- Lifts one corner of a 56 g toy quadcopter; turns anticlockwise seen from above.
- Datum: top of the motor can on the shaft's axis; z up, mm.
- Shaft: 1 mm, plain, up to z 5.2. The fixed rim round it reaches z 0.8.
- It runs in a foam opening 50 across at its narrowest, or in a guard ring 50.4 across inside, from z 3.5 to 7.5. Keep 2 mm clear all round.
- Hover: 15.7 g of lift at about 28,000 rpm, for no more than 0.7 mN m. Bursts: 32,000 rpm.
- It will hit furniture and fingers. Buyers change it by hand, without tools.
- 200,000 a year.

The 50 mm opening less 2 mm each side gives a 46 mm propeller. I use PP, injection moulded, because it bends on a knock and is kind to fingers.

For 0.154 N over that disc, air must pass at √(0.154 / (2 x 1.2 x 0.00166)) = 6.2 m/s. A 25 mm pitch at 28,000 rpm advances 11.7 m/s, which leaves the blades an angle to lift with. The twist follows that pitch and is held at 28° near the root. Blades are widest, 7.4 mm, at 14 mm radius, and thin from 1.3 mm at the root to 0.8 mm. Lift and torque are still to be tested.

The bore is six-sided, 0.94 mm across flats. The shaft crushes only the middles of the flats, so it should grip and still pull off by hand, which samples must show. The bore is 3.7 mm deep; the shaft bottoms in it and keeps the hub 0.7 mm above the fixed rim.

The model, in build123d:

```python
"""Propeller B. Two blades on a hub, turning anticlockwise seen from above.

The origin lies on the shaft's axis at the hub's underside, 1.5 mm above the top of the motor can.
MOTOR_Z, MOTOR_TOP and HUB_Z are heights above the ground on which the craft stands.
"""

import math
from build123d import *

MOTOR_L = 18
MOTOR_Z = 5.5
MOTOR_TOP = MOTOR_Z + MOTOR_L
SHAFT_D, SHAFT_OUT = 1, 5.2
HUB_D, HUB_H, HUB_Z = 4, 5, 25
HUB_FLATS = 0.94  # a six-sided bore, whose flats the shaft crushes
PROP_PITCH, ROOT_ANGLE, BLADE_Z, CAMBER = 25, 28, 2.6, 0.36
BLADE_ROWS = [(1, 2.6, 1.3), (3, 3.8, 1.1), (6, 5.6, 0.9), (10, 7, 0.85), (14, 7.4, 0.8), (18, 6.8, 0.8), (23, 5.4, 0.8)]
BLADE_TIP = 2.5
LEAD_IN = 0.3
ON_FLOOR = (Align.CENTER, Align.CENTER, Align.MIN)


def blend(rows, station):
    """The row at any station, on curves through the given rows that never overshoot them."""
    rates = [[(v - u) / (b[0] - a[0]) for u, v in zip(a, b)] for a, b in zip(rows, rows[1:])]
    slopes = [rates[0], *([2 * p * q / (p + q) if p * q > 0 else 0 for p, q in zip(a, b)] for a, b in zip(rates, rates[1:])), rates[-1]]
    k = max(i for i, r in enumerate(rows[:-1]) if i == 0 or r[0] <= station)
    h = rows[k + 1][0] - rows[k][0]
    t = (station - rows[k][0]) / h
    return [(1 + 2 * t) * (1 - t) ** 2 * a + t * (1 - t) ** 2 * h * p + t * t * (3 - 2 * t) * b + t * t * (t - 1) * h * q
            for a, b, p, q in zip(rows[k], rows[k + 1], slopes[k], slopes[k + 1])]


def bulge(across, fullness):
    """Height of a unit section at a place across it: fullness 2 is an ellipse, more is squarer."""
    return (1 - min(abs(across), 1) ** fullness) ** (1 / fullness)


def round_trip(points):
    """Places across a unit section, once round it, each with its side: 1 above the widest line, -1 below."""
    turns = [(k + 1) * math.tau / points for k in range(points)]
    return [(math.sin(t), -math.copysign(1, math.cos(t))) for t in turns]


def outline(points):
    """The face inside a smooth closed curve through the points."""
    n, ring = len(points), [Vector(p) for p in points] * 3
    way = lambda k: (ring[k + 1] - ring[k - 1]) * (2 / 3) - (ring[k + 2] - ring[k - 2]) / 12
    return Face(Wire([Edge.make_spline(ring[k:k + n // 2 + 1], [way(k), way(k + n // 2)], parameters=list(range(n // 2 + 1)), scale=False)
                      for k in (n, n + n // 2)]))


def stations(first, last, domes, count):
    """Where a loft's sections stand, closer toward domed ends, each with its share of the full size."""
    start, stop = first + domes[0] / 25, last - domes[1] / 25
    for k in range(count + 1):
        t = k / count
        s = start + (stop - start) * (0.85 * math.sin(math.pi * t / 2) ** 2 + 0.15 * t if any(domes) else t)
        inside = min([1, *(gap / depth for gap, depth in zip((s - first, last - s), domes) if depth)])
        yield s, bulge(1 - inside, 2)


def blade_slope(radius):
    """Rise of a blade's chord: a helix of constant pitch, flattened at the root."""
    return min(PROP_PITCH / (math.tau * radius), math.tan(math.radians(ROOT_ANGLE)))


sections = []
for radius, size in stations(BLADE_ROWS[0][0], BLADE_ROWS[-1][0], (0, BLADE_TIP), 16):
    _, width, thick = blend(BLADE_ROWS, radius)
    half = size * width / 2
    sections.append(outline([(radius, a * half, BLADE_Z + blade_slope(radius) * a * half + CAMBER * size * (1 - a * a) + side * thick / 2 * bulge(a, 3))
                             for a, side in round_trip(16)]))
with BuildPart() as prop:
    Cylinder(HUB_D / 2, HUB_H, align=ON_FLOOR)
    fillet(prop.edges().sort_by(Axis.Z)[-1], 1)
    with PolarLocations(0, 2):
        add(Solid.make_loft([s.outer_wire() for s in sections]))
    with BuildSketch():  # the shaft bottoms in its bore
        RegularPolygon(HUB_FLATS / 2, 6, major_radius=False)
    extrude(amount=MOTOR_TOP + SHAFT_OUT - HUB_Z, mode=Mode.SUBTRACT)
    Cone(SHAFT_D / 2 + LEAD_IN, SHAFT_D / 2 - LEAD_IN, 2 * LEAD_IN, align=ON_FLOOR, mode=Mode.SUBTRACT)

result = prop.part
```
